Lid of a robotic mower's watertight body, in sun and hose jets; 100,000 a year. Datum: ground under the axle's middle, x left, y rearward, z up, mm.
- Tub rim: z 140, x ±143 (±132 ahead of y −140, ±74 at the nose), y −438 to 75; seal lifts 0.3 N/mm; 4.2 screws from below at (±151,−108), (±140,−296), (±140,−350), (±30,−446), (±32,83), (±95,83), (140,−215).
- Upright battery 109×74×47: slide face y −76.5, top z 194; dock screws (±49,−77), z 150; terminal's neck 12×7.6 at (0,−76.4), through a ledge at z 111.5.
- Hatch: pivots y −101.5, z 190.5; hook pulls up at y 43, z 181.5; hinge block on z 183.8, 2.9 screws from below at (±13,−100.5).
- Height dial: axis (−74,−272), 63 wide, 13 stem, 108° travel.
- Controls plane: z 188.7 at y 0, falling 3° forward. Display board 90×78 at (47,−242); stop button 82×42 at (59,−150), 6 travel, sensed magnetically through the lid; blank panel screws (−88,−130), (−26,−190). Stop's sensor board under the lid: top z 165.4, screws (27,−150), (91,−150). Console, with a seal round the display's opening: screws from below, 3.5 at (20,−192.5), (76,−192.5), (20,−293.5), (76,−293.5), 2.9 at (19.5,−127), (98.5,−127).
- Charging leads: 12 grommet, right wall, y −212, z 152. M4 rain electrodes (28,58), (40,58).

Every opening in a lid that is hosed needs a seal, so I make as many pockets as I can in one closed skin. ASA stands the sun, and at 100,000 a year one mould with 3 mm walls forms them all. It opens downward at the rim; slides form the hatch's catch, the lead hole and a drain.

The battery's shaft reaches down to z 84, 1 mm below the pack. The stop button sits in a well 11 mm deep that drains through the left flank. No part of the button passes the well's floor, which is thinned to 2.1 mm over the sensors.

The dial's stem has to pass through, so its O-ring sits in a collar that rises 3 mm above the recess floor, where water doesn't stand.

The seal pushes hardest where the screws are widest apart: about 200 mm × 0.3 = 60 N on one screw. Each screw bites in a 9 mm boss, cored 14.5 mm deep and tied to the wall by a rib. Two ribs brace the roof of the nose.

The part in FreeCAD (millimetres):

```python
"""Top cover."""

import math
import FreeCAD as App
import Part
from FreeCAD import Vector

WALL = 3  # the cover's wall
THIN = 2.2  # the blank panel, which is sunk flush in the cover
BIG, MID, SMALL = 4.2, 3.5, 2.9  # thread-forming screws
SIDES = (-1, 1)  # right, left
RIB_ROOT = 0.8  # radius at the foot of ribs and bosses; where two walls meet it is half the wall


def mirrored(left):
    """A whole outline from its left half."""
    return [*left, *((-x, *rest) for x, *rest in reversed(left))]


def rect(x, y, w, h, r=0):
    return [(x + i * w / 2, y + j * h / 2, r) for i, j in ((-1, -1), (1, -1), (1, 1), (-1, 1))]


def polar(r, angle, about=(0, 0)):
    return (about[0] + r * math.cos(math.radians(angle)), about[1] + r * math.sin(math.radians(angle)))


def tan(angle):
    return math.tan(math.radians(angle))


RIM_Z = 140
DECK_Z, DECK_TILT = 188.7, 3  # the deck's plane over the axle; it falls toward the nose
BODY_PLAN = mirrored([(74, -438, 25), (132, -368, 25), (132, -140, 6), (143, -129, 6), (143, 75, 35)])
COVER_LUGS = [(x * s, y, way if s > 0 else 180 - way) for s in SIDES for x, y, way in ((151, -108, 0), (140, -296, 0), (140, -350, 0), (30, -446, 270), (32, 83, 90), (95, 83, 90))] + [(140, -215, 0)]  # x, y, outward
HUMP_SIDE = [(-460, 120, 0), (100, 120, 0), (62, 176, 40), (2, 204, 90), (-52, 186, 50), (-398, 167.8, 20), (-460, 143, 0)]
DECK_SEAM = mirrored([(170, -480, 0), (170, -75, 0), (112, -75, 10), (88, -105, 45)])
BOWL_Z = 165
BOWL_FLOOR = [(-98, -98, 36), (98, -98, 36), (98, 120, 0), (-98, 120, 0)]
BOWL_EDGE = [(-120, -107, 50), (120, -107, 50), (120, 120, 0), (-120, 120, 0)]
CUTTER = (-74, -188)
DIAL = (CUTTER[0], -272)
DIAL_Z, DIAL_SEAT, SLEEVE_Z = 186.5, 180, 166
DIAL_COLLAR, DIAL_DRAIN = 183, (38, 0, 16, 5)  # the stem's seal stands above the floor of the recess, which drains toward the console
DIAL_POINTS, DIAL_STEP = 207, 36
DETENT_R, DETENT_AT, DETENT_FLOOR = 23, 243, 170
DIAL_STOP_R, DIAL_STOP, DIAL_STOP_SPAN = 28.2, 4.5, 9.8
CONSOLE_SCREWS = [(x, y) for x in (20, 76) for y in (-192.5, -293.5)]
APRON_SCREWS = [(19.5, -127), (98.5, -127)]
STOP = (59, -150, 82, 42, 19)
STOP_WELL, STOP_DEPTH, STOP_DRAIN = (59, -148.5, 94, 57, 6), 11, (-168, 172.8)
STOP_SPRINGS = (-23, 23)
STOP_MAGNETS = (-8, 8)
DISPLAY_BOARD = (47, -242, 90, 78)
PANEL = [(-107, -111, 24), (-107, -212, 26), (-14, -209, 0), (-14, -182, 22), (8.5, -182, 0), (8.5, -111, 0)]
PANEL_SCREWS, PANEL_DEPTH = [(-88, -130), (-26, -190)], 11
BAY, BAY_FLOOR, BAY_TOP = (0, -38, 125, 101, 6), 150, 185
BATTERY = (109, 74, 47)
BATTERY_TOP = 194
TONGUE = (72, 46, 8.5)
SHAFT, SHAFT_FOOT = (0, -54.3, 80, 55.4, 4), (0, -48, 78.6, 41.6, 4)  # the pack's room below the bay's floor, above and below the terminals' ledge
SHAFT_FLOOR, LEDGE_Z = BATTERY_TOP - BATTERY[0] - 1, BATTERY_TOP - TONGUE[0] - 10.5
TERMINAL, TERMINAL_NECK = (0, -76.4), (12, 7.6, 2)
DOCK_SCREWS = [(49 * s, -77) for s in SIDES]
HINGE = (-101.5, 190.5)
HINGE_HALF = 31
HINGE_SEAT = 183.8
HINGE_SCREWS = (-13, 13)
HINGE_PIN = 5.6
LATCH_PIVOT = (43, 199.5)
CATCH_Z = 181.5
CATCH_HALF = 9
RAIN_PINS = [(28, 58), (40, 58)]
POD_Y = -212
POD_LEAD_Z = 152
POD_HOLE = 12
STOP_BOARD_Z = 165.4
STOP_BOARD_SCREWS = (-32, 32)
STOP_SOCKET = (STOP[0], STOP[1] + 7)
FLAT = App.Placement()
DECK = App.Placement(Vector(0, 0, DECK_Z), App.Rotation(Vector(1, 0, 0), DECK_TILT))
SIDE = App.Placement(Vector(0, 0, 0), App.Rotation(Vector(1, 1, 1), 120))  # x along y, y along z


def raised(on, z):
    """The plane moved by z along its normal."""
    return on * App.Placement(Vector(0, 0, z), App.Rotation())


def outline(corners, inset=0.0, least=0.4):
    """A wire through corners (u, v, radius), drawn in by inset; no radius shrinks below least."""
    points = [Vector(c[0], c[1], 0) for c in corners]
    way = math.copysign(1, sum(a.cross(b).z for a, b in zip(points, points[1:] + points[:1])))
    bends = []
    for k, point in enumerate(points):
        a = (point - points[k - 1]).normalize()
        b = (points[(k + 1) % len(points)] - point).normalize()
        turn = math.atan2(a.cross(b).z, a.dot(b))
        corner = point + (Vector(-a.y, a.x, 0) + Vector(-b.y, b.x, 0)) * (way * inset / (1 + a.dot(b)))
        r = corners[k][2] if len(corners[k]) > 2 else 0
        if r:
            r = max(r - inset * way * math.copysign(1, turn), least)
            run = r * abs(math.tan(turn / 2))
            middle = corner + (b - a).normalize() * (r * (1 / math.cos(turn / 2) - 1))
            bends.append((corner - a * run, middle, corner + b * run))
        else:
            bends.append((corner,))
    edges = []
    for bend, following in zip(bends, bends[1:] + bends[:1]):
        if len(bend) > 1:
            edges.append(Part.Arc(*bend).toShape())
        edges.append(Part.LineSegment(bend[-1], following[0]).toShape())
    return Part.Wire(edges)


def pad(corners, z0, z1, draft=1.0, inset=0.0, on=FLAT, top=None, least=0.4):
    """The outline at z0, drawn to z1 and narrowing by the draft, or lofted to the outline top."""
    start = outline(corners, inset, least)
    start.Placement = raised(on, z0)
    if not draft and not top:
        return Part.Face(start).extrude(on.Rotation.multVec(Vector(0, 0, z1 - z0)))
    end = outline(top or corners, inset + abs(z1 - z0) * tan(draft), least)
    end.Placement = raised(on, z1)
    return Part.makeLoft([start, end], True, True)


def across(corners, on=SIDE, start=-260, end=260, inset=0.0):
    """A section drawn straight across the mower."""
    return pad(corners, start, end, 0, inset, on)


def ring(corners, z0, z1, outer, inner, draft=1.0, on=FLAT):
    """A wall along an outline between two insets, thinning toward z1."""
    return pad(corners, z0, z1, draft, outer, on).cut(pad(corners, z0, z1, -draft, inner, on))


def spot(x, y, angle=0):
    return App.Placement(Vector(x, y, 0), App.Rotation(Vector(0, 0, 1), angle))


def repeat(shape, places, on=FLAT):
    """Copies of a shape at places (x, y, angle) on a plane."""
    copies = [shape.transformed((on * spot(*place)).toMatrix()) for place in places]
    return copies[0] if len(copies) == 1 else Part.makeCompound(copies)


def turned(profile, places=((0, 0),), on=FLAT):
    """A profile (r, z) revolved about the plane's normal at each place."""
    points = [Vector(r, 0, z) for r, z in profile]
    face = Part.Face(Part.makePolygon(points + points[:1]))
    return repeat(face.revolve(Vector(0, 0, 0), Vector(0, 0, 1), 360), places, on)


def cone(d, z0, z1, places=((0, 0),), draft=1.0, on=FLAT):
    """A round post of diameter d at z0, narrowing toward z1."""
    return turned([(0, z0), (d / 2, z0), (d / 2 - abs(z1 - z0) * tan(draft), z1), (0, z1)], places, on)


def pilots(screw, mouth, floor, places, on=FLAT):
    """Cored holes of 0.8 d with a lead-in, for thread-forming screws."""
    way, r = math.copysign(1, floor - mouth), 0.4 * screw
    return turned([(0, mouth), (r + 0.4, mouth), (r, mouth + 0.5 * way), (r - min(abs(floor - mouth) * tan(0.6), 0.07 * screw), floor), (0, floor)], places, on)


def tidy(shape):
    """The shape with its split faces merged."""
    shape = shape.removeSplitter()
    return shape.Solids[0] if len(shape.Solids) == 1 else shape


def union(*shapes):
    return tidy(shapes[0].multiFuse(list(shapes[1:])))


def fresh_edges(part, before):
    """The edges that the last feature made or changed."""
    old = [(edge.CenterOfMass, edge.Length) for edge in before.Edges if not edge.Degenerated]
    fresh = []
    for edge in part.Edges:
        if edge.Degenerated:
            continue
        centre, length = edge.CenterOfMass, edge.Length
        if not any(abs(length - l) < 1e-3 and (centre - c).Length < 1e-3 for c, l in old):
            fresh.append(edge)
    return fresh


def corner_edges(edges, part, way=-1):
    """Those edges at which the part's faces meet in an inside corner, or with way 1 in an outside one."""
    corners = []
    for edge in edges:
        faces = part.ancestorsOfType(edge, Part.Face)
        if edge.Degenerated or len(faces) != 2:
            continue
        point = edge.discretize(3)[1]
        a, b = [face.normalAt(*face.Surface.parameter(point)) for face in faces]
        if a.cross(b).Length > 0.3:
            # a point behind one face and before the other is in the solid only at an inside corner
            inside = part.isInside(point + (a - b).normalize() * 0.05, 1e-6, False)
            if inside == (way < 0):
                corners.append(edge)
    return corners


def at_level(edges, z):
    return [edge for edge in edges if not edge.Degenerated and all(abs(p.z - z) < 0.01 for p in edge.discretize(3))]


def round_wall(body, before, t, radius=WALL / 2):
    """Rounds the inside corners that the last feature gives a wall: on its outer body if t is 0, on its room if t is the wall."""
    return body.makeFillet(radius, corner_edges(fresh_edges(body, before), body, 1 if t else -1))


def clear(screw):
    return round(screw + 0.3, 1)


def ribs(length, thick, z0, z1, places, on=FLAT):
    """Ribs along x that thin toward z1; a place may turn them."""
    return repeat(pad(rect(0, 0, length, thick), z0, z1, 0.6), places, on)


def along_x(offsets, about):
    return [(about[0] + x, about[1]) for x in offsets]


def battery_shaft(t=0.0):
    """The pack's room below the bay's floor, grown by t."""
    return union(
        pad(rect(*SHAFT), BAY_FLOOR + 1, LEDGE_Z - t, 0.6, -t),
        pad(rect(*SHAFT_FOOT), LEDGE_Z + 1, SHAFT_FLOOR - t, 0.6, -t),
    )


def cover_body(t=0.0):
    """The top cover's outside, or the room t within it."""
    body = pad(BODY_PLAN, RIM_Z - 1 - t, 205, 1.5, t).common(across(HUMP_SIDE, inset=t))
    wall = outline(BODY_PLAN)
    rim = []
    for edge in body.Edges:
        point = edge.discretize(3)[1]
        if edge.BoundBox.ZMin > RIM_Z + 2 and wall.distToShape(Part.Vertex(point.x, point.y, 0))[0] < 2 + t:
            rim.append(edge)
    body = body.makeFillet(1.5, rim)
    body = round_wall(body.cut(pad(BOWL_FLOOR, BOWL_Z - t, 205, 0, -t, top=BOWL_EDGE)), body, t)
    # battery bay and hinge seat
    body = union(body, pad(rect(*SHAFT), RIM_Z, SHAFT_FLOOR - WALL - 1 - t, 0, -WALL - 1 - t))
    if not t:
        body = round_wall(union(body, pad(rect(*BAY), BAY_TOP, BOWL_Z - 4, -1, -2.7)), body, t)
    body = round_wall(body.cut(pad(rect(*BAY), BAY_TOP + 1, BAY_FLOOR - t, 0.6, -t)), body, t)
    seat = pad(rect(0, -99.5, 2 * HINGE_HALF, 17, 2), HINGE_SEAT - t, BOWL_Z - 4, -1, t, least=1.6)
    if t:
        seat = seat.makeFillet(WALL / 2, at_level(seat.Edges, HINGE_SEAT - t))
    body = union(body, seat).cut(battery_shaft(t))
    foot = at_level(body.Edges, BAY_FLOOR - t if t else SHAFT_FLOOR)
    body = body.makeFillet(WALL / 2, corner_edges(foot, body, 1 if t else -1))
    # dial
    raised_dial = union(body, cone(82 - 2 * t, DIAL_Z - 1.5 - t, 166, [DIAL], -11))
    if t:
        body = raised_dial.makeFillet(0.6, at_level(raised_dial.Edges, DIAL_Z - 1.5 - t))
    else:
        body = round_wall(raised_dial, body, t, 3)
    body = round_wall(body.cut(cone(67 + 2 * t, DIAL_Z, DIAL_SEAT - t, [DIAL], 1)), body, t, 0.6 if t else WALL / 2)
    body = body.cut(pad(rect(DIAL[0] + DIAL_DRAIN[0], DIAL[1], *DIAL_DRAIN[2:]), DIAL_Z + 1, DIAL_SEAT - 0.4 - t, 1, -t))
    # blanking panel and stop button
    body = round_wall(body.cut(pad(rect(*STOP_WELL), 1, -STOP_DEPTH - t, 4.5, -t, DECK)), body, t)
    recess = pad(PANEL, 1, -THIN - t, 6, -0.9 - t, DECK)
    if t:
        recess = union(recess, pad(PANEL, 1, 0.1 - t, 0, -3 - t, DECK))
        recess = recess.makeFillet(WALL / 2, corner_edges(recess.Edges, recess))
    else:
        # on the tilted deck the recess's lowest face is its side toward the nose
        front = min(recess.Faces, key=lambda face: face.CenterOfMass.z)
        recess = recess.makeFillet(0.6, corner_edges(front.Edges, recess, 1))
    body = body.cut(recess)
    sunk = body.cut(cone(9 + 2 * t, 0, -PANEL_DEPTH - t, PANEL_SCREWS, 6, DECK))
    return round_wall(sunk, body, t) if t else sunk


def stop_drain():
    """From the stop button's well out through the left flank."""
    return pad(rect(*STOP_DRAIN, 4.6, 7.8, 1.5), 135, 103, 0.6, on=SIDE)


def pod_lead_hole():
    return cone(POD_HOLE, -140, -124, [(POD_Y, POD_LEAD_Z)], 0, SIDE)


seat, catch = DIAL_SEAT - WALL, LATCH_PIVOT[0]
detent, pins = polar(DETENT_R, DETENT_AT, DIAL), DECK.inverse().multVec(Vector(*STOP_SOCKET, STOP_BOARD_Z))

lugs = union(
    ribs(6, 2.4, RIM_Z, RIM_Z + 13, [(*polar(-6.5, way, (x, y)), way) for x, y, way in COVER_LUGS]),
    cone(9, RIM_Z, RIM_Z + 16.5, [lug[:2] for lug in COVER_LUGS]),
)
lugs = lugs.cut(pilots(BIG, RIM_Z, RIM_Z + 14.5, [lug[:2] for lug in COVER_LUGS]))

# dock bosses, catch, hinge saddles, dial sleeve, detent socket, end stops, stop board bosses, the stop well's drain and spring seats
ends = (DIAL_POINTS + DIAL_STOP_SPAN, DIAL_POINTS - 3 * DIAL_STEP - DIAL_STOP_SPAN)
fittings = union(
    cone(6.2, BAY_FLOOR - 12, BAY_FLOOR - 2, DOCK_SCREWS, -0.6),
    pad(rect(0, catch - 3, 2 * CATCH_HALF, 2.4), CATCH_Z + 0.5, BOWL_Z - 1, -0.6),
    across([(catch - 4.2, CATCH_Z), (catch + 1, CATCH_Z), (catch + 1, CATCH_Z + 0.6), (catch - 2.2, CATCH_Z + 3.8), (catch - 4.1, CATCH_Z + 3.8)], SIDE, -CATCH_HALF, CATCH_HALF),
    ribs(2.6, HINGE_PIN, HINGE_SEAT - 1, HINGE[1] - HINGE_PIN / 2 - 0.1, along_x((1.5 - HINGE_HALF, HINGE_HALF - 1.5), (0, HINGE[0]))),
    cone(18.6, SLEEVE_Z, seat + 1, [DIAL], -1),
    cone(19.2, DIAL_COLLAR, DIAL_SEAT - 1, [DIAL], -1),
    turned([(0, DETENT_FLOOR - 2), (4.5, DETENT_FLOOR - 2), (4.7, DIAL_SEAT - 1), (4.5, DIAL_Z - 3), (0, DIAL_Z - 3)], [detent]),
    ribs(DIAL_STOP, DIAL_STOP, DIAL_SEAT - 0.1, DIAL_Z - 3, [(*polar(DIAL_STOP_R, a, DIAL), a) for a in ends]),
    *[cone(6.2, STOP_BOARD_Z + 3, end, along_x(STOP_BOARD_SCREWS, STOP), 0.6) for end in (STOP_BOARD_Z, STOP_BOARD_Z + 9)],
    ribs(23.6, 8.4, STOP_DRAIN[1] + 5.4, STOP_DRAIN[1] - 6.2, [(118.3, STOP_DRAIN[0])]),
    turned([(2.2, -STOP_DEPTH - 1), (4, -STOP_DEPTH - 1), (3.6, -STOP_DEPTH + 3), (2.6, -STOP_DEPTH + 3)], along_x(STOP_SPRINGS, STOP), DECK),
)

seams = union(
    ring(DECK_SEAM, 1.2, -0.6, -0.15, 1.25, 6, DECK),
    repeat(pad(rect(0, 0, 26, 1.3), 0.6, -0.6, 6), [(55 * s, -338, 60 * s) for s in SIDES], DECK),
    *[pad(rect(side * 143.4, -90, 2, 1.2), RIM_Z + 1, 186, 0, top=rect(side * 142.2, -90, 2, 1.2)) for side in SIDES],
)

under_well = raised(DECK, -STOP_DEPTH - WALL)
openings = [
    pod_lead_hole(),
    stop_drain(),
    # the wall is thinner over the stop board's Hall sensors and the pins of its socket
    repeat(pad(rect(0, 0, 6, 8, 1.5), -0.2, 0.9, 6), along_x(STOP_MAGNETS, STOP), under_well),
    pad(rect(pins.x, pins.y, 9, 3.5, 1.5), -0.2, 0.9, 6, on=under_well),
    pad(rect(*TERMINAL, *TERMINAL_NECK), LEDGE_Z - WALL, LEDGE_Z, 0),
    cone(clear(SMALL), HINGE_SEAT - WALL, HINGE_SEAT, along_x(HINGE_SCREWS, (0, HINGE[0] + 1)), 0),
    cone(4.2, BOWL_Z - WALL, BOWL_Z, RAIN_PINS, 0),
    turned([(0, SLEEVE_Z), (6.62, SLEEVE_Z), (6.78, DIAL_COLLAR - 2), (7.7, DIAL_COLLAR - 2), (7.75, DIAL_COLLAR), (0, DIAL_COLLAR)], [DIAL]),
    cone(5.6, DIAL_Z, DETENT_FLOOR, [detent], 0.6),
    pad(rect(*DISPLAY_BOARD, 4), 1, -WALL - 1, 4, -2, DECK),
]
for screw, top, places in ((MID, 0, CONSOLE_SCREWS), (SMALL, -STOP_DEPTH, APRON_SCREWS), (SMALL, -PANEL_DEPTH, PANEL_SCREWS)):
    openings.append(cone(clear(screw) + 0.4, top + 0.2, top - WALL - 0.2, places, 3.5, DECK))

# two ribs under the nose
room = cover_body(WALL)
for y in (-322, -348):
    rib = ribs(261, 2, DECK_Z + y * tan(DECK_TILT) - 2, DECK_Z + y * tan(DECK_TILT) - 12, [(0, y)])
    room = round_wall(room.cut(rib), room, WALL, RIB_ROOT)

cover = union(cover_body().cut(room), lugs, fittings)
cover = cover.cut(seams).cut(union(*openings))
cover = cover.cut(pilots(SMALL, BAY_FLOOR, BAY_FLOOR - 10, DOCK_SCREWS))
cover = cover.cut(pilots(SMALL, STOP_BOARD_Z, STOP_BOARD_Z + 7.2, along_x(STOP_BOARD_SCREWS, STOP)))

result = cover
Part.show(result)
```
